- The wearer turns this with one finger of the other hand, up to 33 turns, to set the lifting help of a prosthetic forearm.
- Distances run outward from the face of the worm shaft's outer ball bearing.
- Shaft end: 3.6 mm, knurled, reaching to 5.5 mm. The wheel is pushed on and stays for life.
- Bearing: the inner ring is 5.6 mm across and turns with the shaft; the outer ring stands still.
- The forearm has a round window, 28 mm across, from 3.8 to 5.8 mm. From there a dish opens, 30 mm across at its floor and 2.4 mm wider for each millimetre outward, until it meets the skin.
- The forearm's skin lies at 9.6 mm. The wheel must stay below it, so that clothing doesn't turn it.
- Torque: about 0.1 N m at the stiffest setting.
- Sweat and skin grease. 1,500 a year.

A finger needs a large radius and something to push against. I fill the window to 27 mm, with 0.5 mm all round. Four round scoops, centred 10.8 mm out, leave a raised star that the fingertip drives; there 0.1 N m takes 9 N. They sink 2.6 mm below the crown and leave 1.2 mm of disc.

The rim's face comes level with the dish's floor, at 5.9 mm. The crown rises to 7.3 mm: easy to find, yet 2.3 mm under the skin.

Moulded acetal suits the press fit, because it gives a little as the knurl bites. The bore is 3.52 mm, 0.08 mm under the shaft, and blind, so no metal shows. Behind the disc a 7.6 mm hub gives the knurl its length. It ends in a 5.5 mm nose that faces only the bearing's inner ring; the hub itself stays 0.7 mm off the outer one.

The model, in build123d:

```python
"""Finger wheel. Its axis is z, pointing outward, with the back of the disc at z = 0, which is 3.5 mm out from the bearing's face.

WORM_END_X and FINGER_X are places along the forearm's x, which points inward; the bearing's face is at x = -28.5.
"""

from build123d import *

WORM_NECK_D = 5.5
WORM_KNURL_D = 3.6
WORM_END_X = -34
FINGER_D, FINGER_X, FINGER_HUB = 27, (-35.8, -34.4, -32, -29.2, -28.55), 7.6  # crown, rim, back, end of the hub and of its nose
SCOOP_R, SCOOP_AT, SCOOP_DEPTH, SCOOP_TURN = 14, 10.8, 2.6, 45
UP = (Align.CENTER, Align.CENTER, Align.MIN)

crown, rim, _, hub, nose = (FINGER_X[2] - x for x in FINGER_X)
with BuildPart() as wheel:
    with BuildSketch(Plane.XZ):
        with BuildLine():
            Polyline((0, crown), (0, nose), (WORM_NECK_D / 2, nose), (WORM_NECK_D / 2, hub), (FINGER_HUB / 2, hub), (FINGER_HUB / 2 + 0.1, 0), (FINGER_D / 2, 0), (FINGER_D / 2 - 0.1, rim))
            TangentArc((0, crown), (FINGER_D / 2 - 0.1, rim), tangent=(1, 0))
        make_face()
    revolve(axis=Axis.Z)
    with Locations((0, 0, crown - SCOOP_DEPTH + SCOOP_R)), PolarLocations(SCOOP_AT, 4, SCOOP_TURN):  # four finger scoops leave a star
        Sphere(SCOOP_R, rotation=(0, 90, 0), mode=Mode.SUBTRACT)
    with Locations((0, 0, nose)):
        Cylinder(WORM_KNURL_D / 2 - 0.04, FINGER_X[4] - WORM_END_X, align=UP, mode=Mode.SUBTRACT)

result = wheel.part
```
